An electrician connects the load wire of each pole of a 575 V, 30 A switch to a terminal at the edge of an insulating plate. Datum: the axis of the terminal's M5 fixing screw, at the top of the live strap beneath it.

- Clamp one bare wire, 14 to 6 AWG, arriving horizontally from behind
- Clamping screw: M10 x 12 with a 7 mm dog point 2.5 mm long, driven from above
- Strap and plate both end 7 mm behind the datum; the plate's surface lies 4 mm below the strap's top
- The terminal must not turn while the wire is clamped
- A fuse clip stands 13 mm in front of the datum
- The earthed floor is 18 mm below, under a 2 mm fibre sheet that ends 20 mm behind the datum; keep 12.7 mm through air
- Poles are 72 mm apart; keep 51 mm over the surface between them
- The box's end wall is 75 mm behind; leave room to bend the wire
- 6,000 a year

All the outside faces belong to one profile, so the lug is sawn in 18 mm lengths from 6061-T6 aluminium, then drilled, tapped and tinned. At 18 mm wide it leaves 72 - 18 = 54 mm of surface between poles.

A 4 mm tab lies on the strap. Behind it a block 19 mm high has an 8 mm wire bore. The clamping screw's hole ends in a flat floor 4.3 mm above the strap's level, just under the bore, so the dog point presses even a thin wire on a flat face. The thread runs 12.3 mm deep, which lets the point reach that floor.

A heel hangs 7 mm down, 0.5 mm behind the plate's edge. The 5.5 mm hole lets the lug slide back another 0.25 mm on its M5 screw, so tightening the wire screw turns the lug by 0.75 mm in 9 mm, nearly 5 degrees, at most before the heel meets the edge. From the heel of a square lug round the fibre sheet to the floor is 12.0 + 2 = 14.0 mm. Slid back and turned, the heel's far corner comes within 7.06 mm of the sheet's end, measured level, and leaves sqrt(7.06² + 9²) + 2 = 13.4 mm. An 8 mm heel would leave sqrt(7.06² + 8²) + 2 = 12.67 mm there, and miss the 12.7 mm limit by 0.03 mm. At 7 mm, 3 mm of the heel still meets the plate's edge.

The block ends 26 mm behind the fixing screw and leaves 49 mm for bending the wire.

CAD program (OpenSCAD, mm):

```openscad
// Lug. For 14 to 6 AWG, pressed on the flat floor under the screw. Its heel, at the edge of the base plate, keeps it from turning.

$fn = 96;
eps = 0.01;

LUG_W = 18;
LUG_H = 19;
LUG_TAB = 4;
LUG_BIND = -18;
LUG_WIRE = 8.5;
LUG_FLOOR = 4.3;
LUG_THREAD = 12.3;
LUG_SECTION = [
    [-12, 0], [-12, -7], [-7.5, -7], [-7.5, 0], [10, 0],
    [10, LUG_TAB], [-10, LUG_TAB], [-10, LUG_H], [-26, LUG_H], [-26, 0]
];

module lug() {
    difference() {
        rotate([90, 0, 90])
            linear_extrude(LUG_W, center = true)
                polygon(LUG_SECTION);

        translate([0, 0, -eps])
            cylinder(d = 5.5, h = LUG_TAB + 2 * eps);

        translate([0, 0, LUG_WIRE])
            rotate([90, 0, 0])
                cylinder(d = 8, h = 60, center = true);

        translate([0, LUG_BIND, LUG_FLOOR])
            cylinder(d = 8.5, h = LUG_H - LUG_FLOOR + eps);
        translate([0, LUG_BIND, LUG_H - LUG_THREAD])
            cylinder(d = 10, h = LUG_THREAD + eps);
    }
}

lug();
```
